Round the steel socket that takes the switch's hand lever we want a knob that makes the switch position easy to read. One per switch, 500 a year.

Distances are forward from the front of the switch's case. The cover behind the knob ends at 2 mm and stands still while the knob turns by 180°. The socket is 24 mm in diameter and ends at 16 mm. It has a flange of 27 mm diameter between 3.2 and 4.4 mm, and a pointer on one side: 14 mm wide at 8 mm from the axis, 4 mm wide at 17 mm, from 2.3 mm forward to the socket's end. The pointer should stay visible.

When the lever is fully in, the face of its 56 mm hub comes to 18 mm. The steel socket takes the lever's torque; the knob only has to turn with it and never come loose. A fixed shield, between 14 and 18 mm, leaves 37 mm of radius. The knob is used with the cabinet open, next to live 400 V parts.

The knob must never slip or come off, because it would then show a wrong position. So it isn't fitted to the socket but moulded round it, in flame-retardant polycarbonate. A 3 mm web encloses the socket's flange, which holds the knob lengthwise, and the root of the pointer, which makes it turn with the steel.

Outside the web stands a ring, 68 mm across at its foot and 64 mm at the front. It ends at 18 mm, where the lever's hub comes to lie on it. A solid ring would be some 14 mm thick and would sink as it cools, so it is hollow from behind, with walls of about 2.5 mm.

The ring's inside begins at 17.5 mm radius, just beyond the pointer's tip. The steel pointer therefore lies open in a dish, and an index 4 mm wide, sunk 1 mm into the ring's front, carries its direction outward.

The foot is at 2.3 mm, so the knob turns 0.3 mm clear of the cover. Beside the shield its radius is under 33 mm, so it passes with 4 mm to spare.

The part in FreeCAD (millimetres):

```python
"""Socket knob. Moulded over the handle socket. Y = 0 is the front of the switch's case, and forward is -Y."""

import math

import FreeCAD as App
import Part
from FreeCAD import Vector

DRAFT = 0.5
COVER_T = 2
HUB_D = 24
KNOB_D, KNOB_H, KNOB_FOOT = 64, 18, -COVER_T - 0.3
SOCKET_FLANGE_YS = (KNOB_FOOT - 2.1, KNOB_FOOT - 0.9)
POINTER = [(-8, 7), (-17, 2, 1), (-17, -2, 1), (-8, -7)]


def outline(points):
    """A polygon; a third number rounds that corner."""
    corners = [Vector(p[0], p[1], 0) for p in points]
    arcs = []
    ends = []  # where the straight sides meet each corner
    for i, p in enumerate(points):
        corner = corners[i]
        if len(p) < 3:
            ends.append((corner, corner))
            continue
        r = p[2]
        back = (corners[i - 1] - corner).normalize()
        ahead = (corners[(i + 1) % len(corners)] - corner).normalize()
        inward = (back + ahead).normalize()
        half = back.getAngle(ahead) / 2
        start = corner + back * (r / math.tan(half))
        end = corner + ahead * (r / math.tan(half))
        middle = corner + inward * (r / math.sin(half) - r)
        arcs.append((i, Part.Arc(start, middle, end).toShape()))
        ends.append((start, end))

    arcs = dict(arcs)
    edges = []
    for i in range(len(points)):
        edges.append(Part.LineSegment(ends[i - 1][1], ends[i][0]).toShape())
        if i in arcs:
            edges.append(arcs[i])
    return Part.Face(Part.Wire(edges))


def slot(length, w, x, y):
    """A slot along X, centred on x, in the plane at height y."""
    a, r = (length - w) / 2, w / 2
    p1, p2 = Vector(x - a, y, -r), Vector(x + a, y, -r)
    p3, p4 = Vector(x + a, y, r), Vector(x - a, y, r)
    return Part.Wire([
        Part.LineSegment(p1, p2).toShape(),
        Part.Arc(p2, Vector(x + a + r, y, 0), p3).toShape(),
        Part.LineSegment(p3, p4).toShape(),
        Part.Arc(p4, Vector(x - a - r, y, 0), p1).toShape(),
    ])


def pocket(span, length, w, x, r):
    """What forms a pocket: its floor lies at the start of span, with rounded edges, and it widens toward the end."""
    floor, end = span
    widening = 2 * abs(end - floor) * math.tan(math.radians(DRAFT))
    steel = Part.makeLoft([slot(length, w, x, floor), slot(length + widening, w + widening, x, end)], True, True)
    return steel.makeFillet(r, [e for e in steel.Edges if abs(e.CenterOfMass.y - floor) < 0.001])


r, foot = KNOB_D / 2, KNOB_FOOT
profile = outline([(HUB_D / 2, foot), (20, foot), (20.5, 2.5 - KNOB_H, 1), (r - 2.5, 2.5 - KNOB_H, 1), (r - 0.5, foot), (r + 2, foot),
                   (r + 2, foot - 1.2), (r, -KNOB_H, 2), (18, -KNOB_H, 1), (17.5, foot - 3, 1), (HUB_D / 2, foot - 3)])
part = profile.revolve(Vector(0, 0, 0), Vector(0, 1, 0), 360)

# Pointer of the handle socket
front = 2 - KNOB_H
pointer = outline(POINTER)
pointer.Placement = App.Placement(Vector(0, front, 0), App.Rotation(Vector(1, 0, 0), 90))
part = part.cut(pointer.extrude(Vector(0, foot - front, 0)))

low, high = SOCKET_FLANGE_YS
flange = Part.makeCylinder((HUB_D + 3) / 2, high - low, Vector(0, low, 0), Vector(0, 1, 0))  # anchors the knob
part = part.cut(flange)

part = part.cut(pocket((1 - KNOB_H, -KNOB_H - 1), 10, 4, -20, r=0.5))  # index

result = part.removeSplitter()
Part.show(result)
```
